- Job: link between a round pan cap and a tilting sensor head. The head's angle is set by hand and held by clamping.
- Datum: pan axis at the cap's lower rim; x fore and aft, y across, depth measured down.
- Cap: rim 140 mm across, open inside; M4 holes at (±41.75, 0) and (±23, ±41.75).
- Head: two upright ears, outer faces 161.4 mm apart, 90 mm long. Tilt axis along y, 27 mm down.
- Each ear has an M6 thread on the tilt axis and another 18.5 mm below it; 12 mm washers.
- Tilt: at least 40 degrees each way.
- An 8 mm cable comes down the pan axis and flexes with the tilt. It passes the link in a rubber grommet with an 11 mm bore, made for a 32 mm hole in 3 mm sheet.
- Load: 39 N·m about the tilt axis, or 150 N sideways, 170 ahead of that axis and 130 below it.
- Outdoors. 150 a year.

The part is a bridge with two parallel faces to clamp against, which is two bends in one sheet: 3 mm 5052-H32, laser cut. It is 168 mm wide outside and 162 inside, so the ears slide in with 0.3 mm a side and the screws draw the cheeks onto them.

Each cheek has a 6.5 mm pivot hole and a curved slot of 18.5 mm radius for the second screw. Clamping that far from the pivot is what gives the friction its lever. The slot runs 87 degrees each way, more than the tilt needs.

The cheeks are 89 mm long at the bend and taper to a rounded point below the slot. Half of the 39 N·m reaches each cheek and twists the top beside it: 3 × 19,500 / (89 × 3²) = 73 MPa of shear, against about 110 at yield.

The top is a 140 mm disc that closes the cap, with a 32 mm hole for the grommet, which keeps the moving cable off the cut edge. Powder coating is masked round pivot and slot, and the metal there is blasted: the clamp grips bare aluminium.

The model, in CadQuery:

```python
"""Yoke."""

import math

import cadquery as cq

CAP_Z = 159
CAP_D = 140
CAP_HOLES = [(41.75, 0), (23, 41.75), (-23, 41.75), (-41.75, 0), (-23, -41.75), (23, -41.75)]  # camera pattern 46 x 83.5, M4
SHEET_T, SHEET_R = 3, 4
TILT_Z, YOKE_W, CHEEK_LENGTH, CHEEK_SHOULDER, CHEEK_POINT, CHEEK_POINT_R = 132, 168, 89, 23, 65.5, 9
SLOT_R = 18.5
SLOT_W = 6.5
SLOT_ANGLE = 87
YOKE_GROMMET_HOLE = 32
CLEAR = {2: 2.4, 3: 3.4, 4: 4.5, 6: 6.6, 8: 9}

BEND = SHEET_T + SHEET_R


def yoke_top(x, y):
    """The disc under the cap, widened to the two bends."""
    return (
        cq.Workplane("XY")
        .circle(CAP_D / 2)
        .extrude(SHEET_T)
        .union(cq.Workplane("XY").rect(2 * x, 2 * y).extrude(SHEET_T))
        .edges("|Z")
        .filter(lambda e: abs(abs(e.Center().x) - x) < 0.01 and abs(e.Center().y) < y - 1)
        .fillet(2)
        .faces(">Z")
        .workplane(origin=(0, 0, 0))
        .pushPoints(CAP_HOLES)
        .hole(CLEAR[4])
        .faces(">Z")
        .workplane(origin=(0, 0, 0))
        .hole(YOKE_GROMMET_HOLE)
    )


def yoke_bend(x, y):
    """The quarter bend between the disc and a cheek."""
    k = math.sqrt(0.5)
    return (
        cq.Workplane("YZ")
        .moveTo(y, 0)
        .threePointArc((y + BEND * k, BEND - BEND * k), (y + BEND, BEND))
        .lineTo(y + SHEET_R, BEND)
        .threePointArc((y + SHEET_R * k, BEND - SHEET_R * k), (y, SHEET_T))
        .close()
        .extrude(x, both=True)
    )


def yoke_cheek(x, y):
    """A pointed cheek with pivot and slot."""
    inside = y + SHEET_R
    cheek = (
        cq.Workplane("XZ", origin=(0, inside, 0))
        .polyline([(-x, BEND), (x, BEND), (x, CHEEK_SHOULDER), (0, CHEEK_POINT), (-x, CHEEK_SHOULDER)])
        .close()
        .extrude(-SHEET_T)
        .edges("|Y")
        .edges(">>Z[1]")
        .fillet(5)
        .edges("|Y")
        .edges(">Z")
        .fillet(CHEEK_POINT_R)
    )

    pivot = cq.Workplane("XZ", origin=(0, inside, CAP_Z - TILT_Z))
    c, s = math.cos(math.radians(90 - SLOT_ANGLE)), math.sin(math.radians(90 - SLOT_ANGLE))
    w = SLOT_W / 2
    outer, inner = SLOT_R + w, SLOT_R - w
    end_x, end_y = SLOT_R * c + w * s, SLOT_R * s - w * c
    slot = (
        pivot.moveTo(outer * c, outer * s)
        .threePointArc((0, outer), (-outer * c, outer * s))
        .threePointArc((-end_x, end_y), (-inner * c, inner * s))
        .threePointArc((0, inner), (inner * c, inner * s))
        .threePointArc((end_x, end_y), (outer * c, outer * s))
        .close()
        .extrude(-SHEET_T)
    )
    return cheek.cut(pivot.circle(SLOT_W / 2).extrude(-SHEET_T)).cut(slot)


def yoke_sheet():
    """The yoke, upside down: a disc under the cap, and two pointed cheeks with pivot and slot."""
    x, y = CHEEK_LENGTH / 2, YOKE_W / 2 - BEND
    flange = yoke_bend(x, y).union(yoke_cheek(x, y))
    return yoke_top(x, y).union(flange).union(flange.mirror("XZ"))


result = yoke_sheet()
```
